Design the outer guard for the front and sides of a 50 mm contest robot. Datum: front edge on the floor, centreline; y rearward, z up, mm.

- Body: 46 wide, 46.4 at the screw pads, behind a nose 49 wide that ends at y 10.7. Deck z 6, with a central hump 9 wide, top z 8.2 at y 10.2. Supports for your face start at y 10.4.
- M2 screws, heads 0.5 high, at y 17.5, z 3.8 each side.
- Sensors look forward from y 10.7: 13 x 6 each, centred at x ±9, z 15.
- Blade's rear edge: y 8.4, z 7.1.
- Wheels: 21 diameter, axis y 36.5, z 10.5; removed sideways.
- Circuit board: 45.6 wide, top z 26.2, plugs to z 31; remote receiver looks up.

It takes 20 N square on mid-face, and rollovers. A 50 mm gauge must pass over the screw heads. 200 a year.

A knock of 20 N in a thin space calls for steel. I use 1 mm DC01: one laser-cut blank, bent twice into a face and two sides, then powder coated black. It is 48.6 mm wide, so the screw heads come to 49.6 mm.

Each sensor gets a 13 x 6 mm window. The strip above the windows is 10 mm tall. Carrying all 20 N alone over 44.6 mm, it sees 223/1.67 = 134 MPa, just below yield.

The face stops at z 28, enough to cover the board's edge, and the top stays open for the remote. The sides rise to z 34 as roll bars above the plugs. Arches of 11.2 mm radius let the wheels slide off with 0.7 mm to spare.

The face's foot is 0.4 mm above the deck and is notched over the hump. That gap and the 2.6 mm screw holes take up the bending scatter and the coat.

The model, in CadQuery:

```python
"""Armour."""

from math import cos, hypot, radians, sqrt, tan
import cadquery as cq

LENGTH = 47
HEIGHT = 34
SIDES = (1, -1)  # left, right
PLAY = 0.2  # from the face's back to the hump's end
TYRE_D = 21
AXLE_Y, AXLE_Z = LENGTH - TYRE_D / 2, TYRE_D / 2
SIDE_SCREW_Y, SIDE_SCREW_Z = 17.5, 3.8
BLADE_T = 0.3
WEDGE = 40
SEAT_DROP = BLADE_T / cos(radians(WEDGE))
DECK_Z = 6
HUMP_W = 9
UPPER_T = 6
UPPER_TOP = DECK_Z + UPPER_T
SENSOR_H = 6
SENSOR_X = 9
BOARD_Z, BOARD_T = 25, 1.2  # the circuit board's underside and thickness
BOARD_TOP = BOARD_Z + BOARD_T
SHEET, BEND_R = 1, 1
ARMOUR_W = 48.6
SKIRT_FRONT, SKIRT_Z, SKIRT_END = 11, 1, 28.2
ARMOUR_GAP = 0.4  # to the deck and the face's supports, for the brake's scatter and the coat
ARMOUR_HOLE_D = 2.6  # likewise
FACE_TOP_Z = 28  # hides the board
RAIL_Y, ARMOUR_REAR = (17, 27), 35  # the sides rise to two roll bars, then fall to the board's level ahead of the cell's plug
ARCH_R, ARMOUR_R = 11.2, 0.5
EYE_W, EYE_H, WINDOW_R = 13, 6, 2
BEND_OUT = BEND_R + SHEET
FACE_W = ARMOUR_W - 2 * BEND_OUT  # the flat between the bends
FACE_Y, FACE_FOOT_Z = SKIRT_FRONT - BEND_OUT, DECK_Z + ARMOUR_GAP


def pair(x, y):
    return [(s * x, y) for s in SIDES]


def corners_at(points):
    return lambda e: any(hypot(e.Center().y - y, e.Center().z - z) < 1e-3 for y, z in points)


def seat_z(y):
    """Height of the blade's seat."""
    return y * tan(radians(WEDGE)) - SEAT_DROP


HUMP_END = FACE_Y + SHEET + PLAY


def armour_side():
    """The flat of a side, in y and z: skirt, wheel arch and screw hole."""
    tip_z = AXLE_Z - sqrt(ARCH_R**2 - (AXLE_Y - SKIRT_END)**2)
    arch_z = AXLE_Z + sqrt(ARCH_R**2 - (AXLE_Y - ARMOUR_REAR)**2)
    foot = [(SKIRT_FRONT, SKIRT_Z), (SKIRT_END, SKIRT_Z), (SKIRT_END, tip_z), (ARMOUR_REAR, arch_z)]
    top = [(ARMOUR_REAR, BOARD_TOP), (RAIL_Y[1], HEIGHT), (RAIL_Y[0], HEIGHT)]
    return (
        cq.Workplane("YZ", origin=(ARMOUR_W / 2 - SHEET, 0, 0))
        .polyline(foot[:3])
        .threePointArc((AXLE_Y - ARCH_R, AXLE_Z), foot[3])
        .polyline(top + [(SKIRT_FRONT, FACE_TOP_Z)], includeCurrent=True)
        .close()
        .moveTo(SIDE_SCREW_Y, SIDE_SCREW_Z)
        .circle(ARMOUR_HOLE_D / 2)
        .extrude(SHEET)
        .edges("|X").filter(corners_at(foot)).fillet(ARMOUR_R)
        .edges("|X").filter(corners_at(top)).fillet(WINDOW_R)
    )


def armour_face():
    """The flat of the face, in x and z, with a window for each opponent sensor and a notch over the hump."""
    plane = cq.Workplane("XZ", origin=(0, FACE_Y, 0))
    notch = (
        plane.moveTo(0, FACE_FOOT_Z)
        .rect(HUMP_W + 2 * (ARMOUR_GAP + ARMOUR_R), 2 * (seat_z(HUMP_END) - DECK_Z))
        .extrude(-SHEET)
        .edges("|Y").fillet(ARMOUR_R)
    )
    windows = (
        cq.Workplane("XZ", origin=(0, FACE_Y, 0))
        .pushPoints(pair(SENSOR_X, UPPER_TOP + SENSOR_H / 2))
        .rect(EYE_W, EYE_H)
        .extrude(-SHEET)
        .edges("|Y").fillet(WINDOW_R)
    )
    return (
        cq.Workplane("XZ", origin=(0, FACE_Y, 0))
        .moveTo(0, (FACE_FOOT_Z + FACE_TOP_Z) / 2)
        .rect(FACE_W, FACE_TOP_Z - FACE_FOOT_Z)
        .extrude(-SHEET)
        .cut(notch)
        .cut(windows)
    )


side, face = armour_side(), armour_face()
# Two bends, each a sweep of the face's edge
bend = (
    cq.Workplane("YZ", origin=(FACE_W / 2, 0, 0))
    .moveTo(FACE_Y + SHEET / 2, (FACE_FOOT_Z + FACE_TOP_Z) / 2)
    .rect(SHEET, FACE_TOP_Z - FACE_FOOT_Z)
    .revolve(90, (SKIRT_FRONT, 0, 0), (SKIRT_FRONT, 1, 0))
)
flank = bend.union(side)
armour = face.union(flank).union(flank.mirror("YZ"))

result = armour
```
